A matching network feeds a plasma chamber through an output stud in a housing on its side. This part connects the stud to the tuning capacitor's plate inside the box.

Positions are from the centre of the stud's rear end face, seen from the front.

- Stud: end face 12 mm across, facing rearward, with an M5 thread.
- Capacitor plate: an upright contact face 45 mm to the right, facing left and 16 mm high. Its M5 nut is 12 mm behind the datum, at the same height.
- Between them stands an earthed wall, from 31 to 35 mm to the right. It has a round window of 44 mm, centred 7 mm behind the datum at the same height.
- Several sheet bends separate stud and plate, so their places vary by some tenths of a millimetre in every direction.
- 22 A at 13.56 MHz and 1.1 kV peak, with at least 5 mm of air to earthed metal.
- It is taken out from the left for service, and its joints are retightened yearly.
- 200 are needed a year.

Stud and plate present faces at right angles, so the strap is an L with one bend. It is laser-cut from 2 mm copper and silver plated, so that joints which are opened for service keep a low contact resistance.

At 16 mm wide it covers the whole 12 mm stud end. With a skin of 0.018 mm on a 36 mm perimeter, the 57 mm between the screws has 1.7e-8 x 0.057/(0.000018 x 0.036) = 1.5 milliohm, which loses about 0.7 W at 22 A.

Both holes are 6.6 mm for M5 screws, which gives 0.8 mm of play each way. The strap slides up, down and sideways on the stud, and up, down, forward and back on the plate. Together the joints take up errors in all three directions, and tightening does not bend the stud over.

Where it passes the window, its edges keep 11 mm of air. The four free corners have a 6 mm radius, and tumbling rounds the edges, since sharp ones invite corona.

The part in build123d (millimetres):

```python
"""Output strap, in the box's coordinates: x to the right, y to the rear, z up.

The brief's datum, the centre of the stud's rear end face, is at (-143, 168, 107).
"""

from build123d import *

SHEET = 2
M6_CLEAR = 6.6
STRAP, STRAP_X, STRAP_Y, STRAP_FOOT = 16, -98, 168, 20  # the output strap's foot meets the tune plate's lug at this x
OUTPUT = (-143, 107)
STRAP_JOINT = (STRAP_Y + STRAP_FOOT - STRAP / 2, OUTPUT[1])  # its screw is reached through the window
STRAP_Z = (OUTPUT[1] - STRAP / 2, OUTPUT[1] + STRAP / 2)


def at_x(x):
    """A plane across x; its coordinates are (y, z)."""
    return Plane.YZ.offset(x)


def at_y(y):
    """A plane across y that faces the front; its coordinates are (x, z)."""
    return Plane.XZ.offset(-y)


def at_z(z):
    return Plane.XY.offset(z)


def folded(across, span, corners, thick=SHEET):
    """Sheet folded round the given outside corners, anticlockwise, over a span along the bends."""
    start, end = across(span[0]), across(span[1])
    points, here = [Vector(corner) for corner in corners], corners[0]
    with BuildPart() as sheet:
        with BuildSketch(start):
            with BuildLine():
                for before, corner, after in zip(points, points[1:], points[2:]):
                    leg = Line(here, corner + (before - corner).normalized() * 2 * thick)
                    here = corner + (after - corner).normalized() * 2 * thick
                    TangentArc(leg @ 1, here, tangent=leg % 1)
                Line(here, points[-1])
                offset(amount=thick, side=Side.LEFT)
            make_face()
        extrude(amount=span[1] - span[0], dir=end.origin - start.origin)
    return sheet.part


def punches(plane, centres, diameter, reach=SHEET):
    """Round holes through a sheet that has one face on the plane."""
    with BuildPart() as tools:
        with BuildSketch(plane), Locations(*centres):
            Circle(diameter / 2)
        extrude(amount=reach, both=True)
    return tools.part


with BuildPart() as strap:
    add(folded(at_z, STRAP_Z, [(OUTPUT[0] - STRAP / 2, STRAP_Y), (STRAP_X, STRAP_Y), (STRAP_X, STRAP_Y + STRAP_FOOT)]))
    fillet(strap.edges().filter_by(Axis.X).group_by(Axis.Y)[-1] + strap.edges().filter_by(Axis.Y).group_by(Axis.X)[0], 6)
    add(punches(at_x(STRAP_X), [STRAP_JOINT], M6_CLEAR), mode=Mode.SUBTRACT)
    add(punches(at_y(STRAP_Y), [OUTPUT], M6_CLEAR), mode=Mode.SUBTRACT)

result = strap.part
```
